Two ball bearings, 10 × 19 × 5, carry a robot's wheel axle, and this part holds them in the side wall of a printed body. Zero is the wall's outer face on the axle line; plus is outward; mm.
- Bearings at −6 to −1 and at 22.5 to 27.5. The axle keeps them on it endways; their outer rings slide in.
- Wall: 8 thick, bore 25.3. M3 threads on a 36 circle, one at the top, the others 120° apart. At the bottom of the same circle stands a peg of 4, 3.5 high. The screws have 9 mm washers.
- From 7.5 outward the wheel's rim turns round the part, with a bore of 68; the wheel's boss begins at 30.

In a hard set-down the wheel presses upward with 80 N at 35. Output: 40 a year.

Both seats must be round and in line within hundredths, which a lathe gives and a printed wall does not. So this is a sleeve turned from 6061 bar, light and quick to cut.

The outer bearing sees 80 × 38.5 / 28.5 = 108 N and the inner one 28 N. A wall of 3 mm round the 19.01 seats is ample. Between the seats the bore narrows to 17, which gives each outer ring a shoulder.

A spigot of 25, 6 long, centres the sleeve in the body. The flange, 46 across and 4 thick, takes the 2.8 N m by bearing on the wall: the two lower screws pull with about 44 N each. Its size follows from the washers, which just fit between sleeve and rim of the flange. A 4.3 hole over the peg sets the angle. The part ends at 27.5, clear of the wheel's boss.

CAD program (CadQuery, mm):

```python
"""Bearing housing. A sleeve with a bearing seat at each end; its spigot stands on z = 0."""

import math
import cadquery as cq

NOTCH_X = 135
EDGE = 0.5  # broken edges and lead-ins
CLEAR = {3: 3.4, 4: 4.5, 5: 5.5, 8: 9}
PEG_HOLE = 4.3
MOTOR_X = 85
BEARING_D = 19
BEARING_W = 5
BEARINGS_AT = (44, 72.5)
SEAT_PLAY = 0.01
SPIGOT_D, HOUSING_BORE, HOUSING_D, HOUSING_T, HOUSING_PCD = 25, 17, 46, 4, 36
HOUSING_AT, HOUSING_TO = NOTCH_X - MOTOR_X, BEARINGS_AT[1] + BEARING_W
HOUSING_HOLES = [(HOUSING_PCD / 2 * math.cos(a), HOUSING_PCD / 2 * math.sin(a)) for a in map(math.radians, (90, 210, 330))]
HOUSING_PEG = (0, -HOUSING_PCD / 2)


seat, flange, long = (BEARING_D + SEAT_PLAY) / 2, HOUSING_AT - BEARINGS_AT[0], HOUSING_TO - BEARINGS_AT[0]
housing = (
    cq.Workplane("XZ")
    .polyline([
        (seat, 0), (SPIGOT_D / 2, 0), (SPIGOT_D / 2, flange), (HOUSING_D / 2, flange),
        (HOUSING_D / 2, flange + HOUSING_T), (SPIGOT_D / 2, flange + HOUSING_T), (SPIGOT_D / 2, long),
        (seat, long), (seat, long - BEARING_W), (HOUSING_BORE / 2, long - BEARING_W),
        (HOUSING_BORE / 2, BEARING_W), (seat, BEARING_W),
    ])
    .close()
    .revolve(360, (0, 0, 0), (0, 1, 0))
)
housing = housing.faces("<Z or >Z").edges().chamfer(EDGE)
housing = housing.edges("%CIRCLE").edges(cq.selectors.RadiusNthSelector(-1)).chamfer(EDGE)
housing = (
    housing.copyWorkplane(cq.Workplane("XY", origin=(0, 0, flange + HOUSING_T)))
    .pushPoints(HOUSING_HOLES)
    .hole(CLEAR[3])
    .pushPoints([HOUSING_PEG])
    .hole(PEG_HOLE)
)

result = housing
```
